A drone's 6 L pesticide tank is opened and shut at every refill, by hand in wet gloves, and needs a cap that doesn't leak in flight. The neck is 33 mm long and 66.9 across with a 54 mm opening, and has a thread of 70 mm SP-400 size: 69.3 over its crest, 4.23 pitch, one and a half turns. Its ridge is 0.8 wide at the crest with 30° flanks, and the middle of the ridge starts 3.5 below the neck's rim. A flat rubber gasket, 64 x 54 x 2, lies between neck and cap and should stay in the cap. Spraying draws up to 1.2 L/min from the tank, so air must get in through a bought duckbill valve, which snaps into a 4 mm hole in a 1.7 mm wall and has a head 0.8 high. 300 a year.

Polypropylene resists most sprays and is tough enough to be pulled off a threaded core. That matters here: the thread is 67.9 across at its crest, so it overlaps the neck's by only 0.7 on each side. So shallow a thread strips off the core, and the mould needs no unscrewing gear, which would never pay at 300 a year.

The cap is 76 across and 36 high with a 2.5 mm top. Its skirt reaches down most of the neck, and the walls have 0.75° of draft. Twenty flutes, 0.9 deep, give a wet glove its grip.

Inside the top a low ring, 54.6 across, stretches the gasket's 54 bore and so keeps it in the cap. The thread is placed to squeeze the gasket by 0.3.

The top is dished by 0.8 over 48 mm. That leaves the 1.7 wall which the valve needs round its 4 mm hole, and sinks its head flush.

CAD program (CadQuery, mm):

```python
"""Filler cap."""

from math import copysign, radians, tan
import cadquery as cq

LEAD_IN = 0.4
NECK_CREST_D = 69.3
NECK_PITCH = 25.4 / 6
NECK_THREAD_Z = -3.5
RIDGE_TURNS, RIDGE_CREST, RIDGE_FLANK, RIDGE_PLAY = 1.5, 0.8, 30, 0.1
CAP_D, CAP_H, CAP_WALL, CAP_EDGE, CAP_DRAFT = 76, 36, 2.5, 5, 0.75
CAP_DEPTH = CAP_H - CAP_WALL
CAP_FLUTES, CAP_FLUTE_D, CAP_FLUTE_DEPTH, CAP_FLUTE_L = 20, 4, 0.9, 26
CAP_DISH_D, CAP_DISH_DEPTH = 48, 0.8
CAP_VENT_D = 4
SEAL_BORE = 54
SEAL_T = 2
SEAL_SQUEEZE = 0.3
SEAL_RING, SEAL_STRETCH = 1.5, 0.6  # the gasket is stretched over a ring in the cap
CAP_BORE, CAP_CREST_D = 69.6, 67.9  # under its top; its thread is shallow enough to strip off the core


def cone(bottom_r, top_r, height, z):
    """An upright cone that stands on z."""
    return cq.Solid.makeCone(bottom_r, top_r, height, cq.Vector(0, 0, z))


def ridge(crest_d, root_d, z):
    """A moulded right-hand thread that winds down from z; its foot lies a little inside the wall that carries it."""
    crest, foot = crest_d / 2, root_d / 2 + copysign(RIDGE_CREST / 2, root_d - crest_d)
    half = RIDGE_CREST / 2 + abs(foot - crest) * tan(radians(RIDGE_FLANK))
    path = cq.Wire.makeHelix(NECK_PITCH, NECK_PITCH / 2, crest)
    half_turn = (
        cq.Workplane("XZ")
        .polyline([(foot, -half), (crest, -RIDGE_CREST / 2), (crest, RIDGE_CREST / 2), (foot, half)])
        .close()
        .sweep(cq.Workplane(obj=path), isFrenet=True)
    )
    return [
        half_turn.rotate((0, 0, 0), (0, 0, 1), 90 - 180 * n).translate((0, 0, z - n * NECK_PITCH / 2))
        for n in range(1, round(2 * RIDGE_TURNS) + 1)
    ]


def screw_cap():
    """A fluted cap, mouth down, with z = 0 on the inside of its top. Its thread bears under the neck's when the gasket is squeezed."""
    lean, ring = CAP_H * tan(radians(CAP_DRAFT)), (SEAL_BORE + SEAL_STRETCH) / 2
    under = RIDGE_CREST + (NECK_CREST_D - CAP_CREST_D) / 2 * tan(radians(RIDGE_FLANK)) + RIDGE_PLAY
    thread = ridge(CAP_CREST_D, CAP_BORE + lean, NECK_THREAD_Z + SEAL_SQUEEZE - SEAL_T - under)

    body = cq.Workplane(obj=cone(CAP_D / 2, CAP_D / 2 - lean, CAP_H, -CAP_DEPTH)).edges(">Z").fillet(CAP_EDGE)
    bore = (
        cq.Workplane(obj=cone(CAP_BORE / 2 + lean, CAP_BORE / 2, CAP_H, -CAP_H))
        .edges(">Z")
        .fillet(CAP_EDGE - CAP_WALL)
    )
    dish = cq.Workplane(
        obj=cone(CAP_DISH_D / 2 - CAP_DISH_DEPTH, CAP_DISH_D / 2, CAP_DISH_DEPTH, CAP_WALL - CAP_DISH_DEPTH)
    )
    flute = cone(CAP_FLUTE_D / 2, CAP_FLUTE_D / 2 + lean, CAP_FLUTE_L, CAP_WALL - CAP_FLUTE_L)
    flutes = (
        cq.Workplane("XY")
        .polarArray(CAP_D / 2 + CAP_FLUTE_D / 2 - CAP_FLUTE_DEPTH, 0, 360, CAP_FLUTES)
        .eachpoint(lambda loc: flute.moved(loc))
    )
    seal_ring = (
        cq.Workplane("XZ")
        .polyline([(ring, 0), (ring, -SEAL_RING), (ring - SEAL_RING + LEAD_IN, -SEAL_RING), (ring - SEAL_RING, 0)])
        .close()
        .revolve(360, (0, 0, 0), (0, 1, 0))
    )

    body = body.cut(bore).cut(dish).cut(flutes).union(seal_ring)
    for turn in thread:
        body = body.union(turn)
    return body


result = screw_cap().faces(">Z").workplane(origin=(0, 0, 0)).hole(CAP_VENT_D)
```
